At its highest point, a robot's rubber track runs over a pair of these rollers, one on each side of the arm that carries them. Sideways distances are from the track's middle.

- The belt's inside must run 48 mm from the axle's centre. Guide horns on it, 15 high, reach out to 36; the belt itself reaches 82.
- The bearing hub between the rollers is 50 in diameter and ends at 40.
- The axle's end is 20 in diameter, has a 0.8 mm chamfer and stops at 73. A spacer ends at 66, and the roller is clamped against it by a 28 mm washer and an M8 bolt.

One roller carries up to 1.7 kN and turns at track speed in grit and water. Keep it light. We need 160 a year.

A solid roller would be heavy, so this one is a cup turned from 6061-T6 bar: an 8 mm web and a rim 6 mm thick and 37 wide. The outside diameter is 96, twice the belt's distance.

The rim reaches from 42 to 79 mm off the track's middle. It clears the horns by 6 mm and the hub's end by 2, and stays under the belt. The cup opens inward.

At the bore the web is 8 mm thick but the axle ends after 7, so the washer presses on the roller and not on the axle. There, between the chamfers, 1.7 kN on 20 × 5.7 mm makes 15 MPa. The outer face is dished 5 mm inside the rim, which puts the washer behind the edge. The rim's outer corners have 2 mm chamfers for the belt.

The part in CadQuery (millimetres):

```python
"""Top roller. Its axis is z, pointing away from the track's middle; z = 0 is the web's inner face, 66 mm off that middle."""

import cadquery as cq

ROLLER_D = 96
WHEEL_SEAT = 8
WHEEL_FACE = 13
WHEEL_W = 37
WHEEL_BEARING = (20, 42, 12)
PRESS = 0.02


def section(*points):
    """Half section of a turned piece from (r, z) corners; a third number chamfers that corner."""
    path = []
    for k, point in enumerate(points):
        here = cq.Vector(*point[:2])
        beside = (cq.Vector(*points[k - 1][:2]), cq.Vector(*points[(k + 1) % len(points)][:2]))
        path += [here + (other - here).normalized() * point[2] for other in beside] if len(point) > 2 else [here]
    return cq.Workplane("XZ").polyline([(p.x, p.y) for p in path]).close()


def wheel_section(d, recess):
    """A cup, open toward the track's middle, whose outer face is dished inside its rim."""
    bore, back, rim = (WHEEL_BEARING[0] + PRESS) / 2, WHEEL_FACE - WHEEL_W, d / 2 - 6
    return section((bore, 0, 0.5), (rim, 0), (rim, back, 1), (d / 2, back, 2), (d / 2, WHEEL_FACE, 2), (recess / 2, WHEEL_FACE, 1), (recess / 2, WHEEL_SEAT), (bore, WHEEL_SEAT, 0.3))


wheel = wheel_section(ROLLER_D, ROLLER_D - 14).revolve(360, (0, 0, 0), (0, 1, 0))

result = wheel
```
